The last compound gear before a servo's output turns on a fixed 1.5 mm pin, between a 9-tooth pinion (module 0.3, 25 degrees, shift +0.3, 6.6 mm centres) that drives it at 3.89:1 and a 26-tooth output wheel (module 0.4, 25 degrees, shift −0.45, 7 mm centres) that it drives at 2.89:1. Its lower face, the zero for heights, rests on another gear; the driving pinion reaches 2.3 mm, the output wheel lies from 2.5 to 6 mm, a fixed face is at 6.4 mm, and side walls stand 5.56 mm from the axis. It must pass 77 N mm at stall with little backlash, since play here is felt at the steering arm, and 200,000 a year are needed.

With 77 N mm on a 1.8 mm pitch radius, the pinion's teeth carry 43 N. Glass-filled nylon is chosen for that load, and the pinion's nine teeth are shifted out by 0.45 module to thicken their roots. That leaves 0.72 mm of wall round the 1.55 mm bore.

The 35-tooth wheel is 10.92 mm across and clears the side walls by 0.1 mm. It is 2.1 mm thick, which keeps it 0.4 mm below the output wheel. The pinion goes on to 6.2 mm, so it spans the whole output wheel and leaves 0.2 mm of float under the fixed face.

The wheel's teeth are thinned by only 0.1 module, or 0.03 mm, to keep play small. Three gates in the underside feed the wheel. The melt fronts then meet in the middle of three pinion teeth, clear of the roots, and the gate stubs stay sunk in wells.

The part in CadQuery (millimetres):

```python
"""Third gear."""

from math import acos, cos, degrees, radians, sin, tan
import cadquery as cq


class Gear:
    def __init__(self, teeth, module, pressure_angle, shift, addendum, dedendum, backlash):
        self.teeth, self.module, self.pressure_angle, self.shift = teeth, module, pressure_angle, shift
        self.addendum, self.dedendum, self.backlash = addendum, dedendum, backlash


WHEEL_3 = Gear(35, 0.3, 25, -0.3, 1, 1.2, 0.1)
PINION_3 = Gear(9, 0.4, 25, 0.45, 0.9, 1.2, 0)
PINION_ROOT_ROUND, WHEEL_ROOT_ROUND = 0.2, 0.45
FACE_2 = 1.2
FACE_3 = 2.1
FACE_4 = 3.5
GATES, GATE_D, VESTIGE_H, GATE_WELL_D, GATE_WELL_DEPTH = 3, 0.6, 0.2, 1.3, 0.3
GATE_RING_R = 2.8
END_FLOAT = 0.2
FACE_GAP = 2 * END_FLOAT
END_BOSS_TOP = 20.5
WEB_T = 0.6
GEAR_2_Z = END_BOSS_TOP + WEB_T - FACE_2
GEAR_3_Z = GEAR_2_Z + FACE_2 + FACE_GAP
OUTPUT_Z = GEAR_3_Z + FACE_3 + FACE_GAP
GEAR_3_TOP = OUTPUT_Z + FACE_4 + END_FLOAT
MIDDLE_PIN_D = 1.5
GEAR_PLAY = 0.05  # of a gear that runs on its pin
LEAD_IN = 0.15


def polar(r, angle):
    return r * cos(radians(angle)), r * sin(radians(angle))


def tip_radius(gear):
    return gear.module * (gear.teeth / 2 + gear.addendum + gear.shift)


def gear_outline(gear, z, mate):
    """Involute teeth with round roots. Toward its mate, at that angle, a pinion has a tooth and a wheel a gap."""
    pitch_r, alpha, step = gear.module * gear.teeth / 2, radians(gear.pressure_angle), 360 / gear.teeth
    base_r, tip_r, root_r = pitch_r * cos(alpha), tip_radius(gear), pitch_r - gear.module * (gear.dedendum - gear.shift)
    root_round, first = (WHEEL_ROOT_ROUND, mate + step / 2) if gear.shift < 0 else (PINION_ROOT_ROUND, mate)
    foot_r = root_r + root_round * gear.module
    start_r = max(base_r, foot_r)
    thinned = (2 * gear.shift * tan(alpha) - gear.backlash) / gear.teeth

    def half_tooth(r):
        roll = acos(min(base_r / r, 1))
        return step / 4 + degrees(thinned + tan(alpha) - alpha - tan(roll) + roll)

    middle_r, foot = (start_r + tip_r) / 2, half_tooth(start_r)
    outline = cq.Workplane("XY").workplane(offset=z).moveTo(*polar(foot_r, first - foot))
    for k in range(gear.teeth):
        mid = first + k * step
        if start_r > foot_r:
            outline = outline.lineTo(*polar(start_r, mid - foot))
        outline = (
            outline
            .threePointArc(polar(middle_r, mid - half_tooth(middle_r)), polar(tip_r, mid - half_tooth(tip_r)))
            .threePointArc(polar(tip_r, mid), polar(tip_r, mid + half_tooth(tip_r)))
            .threePointArc(polar(middle_r, mid + half_tooth(middle_r)), polar(start_r, mid + foot))
        )
        if start_r > foot_r:
            outline = outline.lineTo(*polar(foot_r, mid + foot))
        outline = outline.threePointArc(polar(root_r, mid + step / 2), polar(foot_r, mid + step - foot))
    return outline.close()


def bore_section(d, start, end, mouths=(True, True), lead_in=LEAD_IN):
    """Half section of a hole from height start to end, with a lead-in at the mouths named; it is revolved about its axis."""
    r, way = d / 2, lead_in if end > start else -lead_in
    first = [(r + lead_in, start), (r, start + way)] if mouths[0] else [(r, start)]
    last = [(r, end - way), (r + lead_in, end)] if mouths[1] else [(r, end)]
    return cq.Workplane("XZ").polyline([(0, start), *first, *last, (0, end)]).close()


def gate_places(r=GATE_RING_R, count=GATES):
    """A ring of gates. Three of them put the weld lines of a nine-tooth pinion in the middle of teeth, clear of the roots."""
    return [polar(r, 180 + 360 * k / count) for k in range(count)]


def gate_wells():
    cone = cq.Solid.makeCone(GATE_WELL_D / 2, GATE_WELL_D / 2 - GATE_WELL_DEPTH / 2, GATE_WELL_DEPTH)
    vestige = cq.Workplane("XY").workplane(offset=GATE_WELL_DEPTH - VESTIGE_H).circle(GATE_D / 2).extrude(VESTIGE_H)
    well = cq.Workplane(obj=cone).cut(vestige).val()
    return cq.Workplane("XY").pushPoints(gate_places()).eachpoint(lambda place: well.moved(place), combine=True)


height = GEAR_3_TOP - GEAR_3_Z
wheel = gear_outline(WHEEL_3, 0, 180).extrude(FACE_3)
pinion = gear_outline(PINION_3, FACE_3, 0).extrude(height - FACE_3)
bore = bore_section(MIDDLE_PIN_D + GEAR_PLAY, 0, height, (True, False)).revolve(360, (0, 0), (0, 1))

result = wheel.union(pinion).cut(bore).cut(gate_wells())
```
